Brushes, brake and encoder at the back of a robot's drive motor must stay dry. Design the cover; we build ten a year.

Datum: the motor's axis where it leaves the rear face of an aluminium bridge. The motor is 40 mm in diameter and stands 61.5 mm out of that face. A rubber ring seals it in the bridge, in a seat that is 48 mm wide at the face. Two M12 cable glands open through the bridge 33 mm from the axis, 35° to each side of upright. A 6.4 mm power cable comes in by one and a 4 mm encoder cable by the other, and their wires run back beside the motor.

The bridge has three M3 threads: 34.5 mm straight up, and 29 mm out at 116° to each side of upright. A gasket, 0.85 mm thick when squeezed, lies between.

A moving belt passes 42 mm above and below the axis, other parts stand 33 mm to each side, and a pulley turns 67 mm behind the face. From 30 mm below the axis downward, belt rails leave only 15 mm free to each side. The belt throws water and grit. The motor gets warm.

This is a deep cup with an odd outline, made ten times a year, so I mill it from a block of 6061. Aluminium also passes on the motor's heat.

The cavity is a 44 mm round, 2 mm clear of the motor, with two lobes of 9.5 mm radius over the glands. Each cable gets a lobe of its own. No hollow corner is tighter than 9.5 mm, so a stout cutter reaches the full 62 mm depth. With the gasket, 1.4 mm stays free behind the motor.

Walls and end are 2 mm, since nothing loads them. The back ends 64.9 mm from the bridge, 2 mm short of the pulley.

Only the foot is thicker: 4 mm, so that it presses the gasket evenly between three screws. It fills the space between the lobes for the top screw and grows two small lugs for the others. It reaches 39 mm above the axis, 3 mm below the belt. Tumbled and anodised black.

The model, in FreeCAD:

```python
"""Motor hood. The origin is on the motor's axis in the foot's face, 0.85 mm behind the bridge; x points up, z to the rear."""

import math
import FreeCAD as App
import Part
from FreeCAD import Vector

HOOD_R, HOOD_LOBE, HOOD_WALL, HOOD_DEPTH, HOOD_FOOT, HOOD_SCREWS = 22, 9.5, 2, 62, 4, ((34.5, 0), (29, 116), (29, -116))
GLAND_R = 33
GLAND_ANGLE = 35
SIDES = (1, -1)


def polar(radius, angle):
    return Vector(radius * math.cos(math.radians(angle)), radius * math.sin(math.radians(angle)), 0)


def arc(centre, radius, start, end):
    return Part.Arc(*[centre + polar(radius, a) for a in (start, (start + end) / 2, end)]).toShape()


def corner_angle(a, b, opposite):
    """Angle between the sides a and b of a triangle."""
    return math.degrees(math.acos((a**2 + b**2 - opposite**2) / (2 * a * b)))


def belt_wrap(near, far):
    return 90 + math.degrees(math.asin((far - near) / GLAND_R))


def make_face(edges):
    return Part.Face(Part.Wire(Part.sortEdges(edges)[0]))


def hood_outline(round_motor, round_gland):
    """x points up, between the two glands."""
    near, far = HOOD_R + round_motor, HOOD_LOBE + round_gland
    wrap = belt_wrap(near, far)
    lean, end = wrap - GLAND_ANGLE, wrap + GLAND_ANGLE
    blend = HOOD_LOBE + HOOD_WALL - round_gland
    notch = Vector((near + blend) / math.cos(math.radians(lean)), 0, 0)
    edges = [
        arc(notch, blend, 180 - lean, 180 + lean),
        arc(Vector(), near, end, 360 - end),
    ]
    for s in SIDES:
        gland = polar(GLAND_R, s * GLAND_ANGLE)
        edges += [
            Part.makeLine(notch + polar(blend, s * (180 - lean)), gland + polar(far, -s * lean)),
            arc(gland, far, -s * lean, s * end),
            Part.makeLine(gland + polar(far, s * end), polar(near, s * end)),
        ]
    return make_face(edges)


def foot_outline():
    """Screw lugs, blended into an outline for the cutter."""
    rim, lug_r, blend = 2.5, 4, 6
    near, far = HOOD_R + 5, HOOD_LOBE + rim
    end = GLAND_ANGLE + belt_wrap(near, far)
    screw_r, screw_angle = HOOD_SCREWS[1]

    # The blend's centre, seen from the motor's axis, and the blend's sweep
    swing = corner_angle(near + blend, screw_r, lug_r + blend)
    sweep = corner_angle(near + blend, lug_r + blend, screw_r)
    first, last = screw_angle - swing, screw_angle + swing

    top = [polar(GLAND_R, s * GLAND_ANGLE) + Vector(far, 0, 0) for s in SIDES]
    edges = [Part.makeLine(*top), arc(Vector(), near, last, 360 - last)]
    for s in SIDES:
        gland = polar(GLAND_R, s * GLAND_ANGLE)
        edges += [
            arc(gland, far, 0, s * end),
            Part.makeLine(gland + polar(far, s * end), polar(near, s * end)),
            arc(Vector(), near, s * end, s * first),
            arc(polar(near + blend, s * first), blend, s * (first + 180), s * (first + 180 - sweep)),
            arc(polar(screw_r, s * screw_angle), lug_r, s * (first - sweep), s * (last + sweep)),
            arc(polar(near + blend, s * last), blend, s * (last + 180 + sweep), s * (last + 180)),
        ]
    return make_face(edges)


def hood_foot():
    foot = foot_outline().extrude(Vector(0, 0, HOOD_FOOT))
    for screw in HOOD_SCREWS:
        foot = foot.cut(Part.makeCylinder(3.4 / 2, HOOD_FOOT + 2, polar(*screw) - Vector(0, 0, 1)))
    return foot


hood = hood_outline(HOOD_WALL, HOOD_WALL).extrude(Vector(0, 0, HOOD_DEPTH + HOOD_WALL))
hood = hood.fuse(hood_foot())
hood = hood.cut(hood_outline(0, 0).extrude(Vector(0, 0, HOOD_DEPTH)))

result = hood.removeSplitter()
Part.show(result)
```
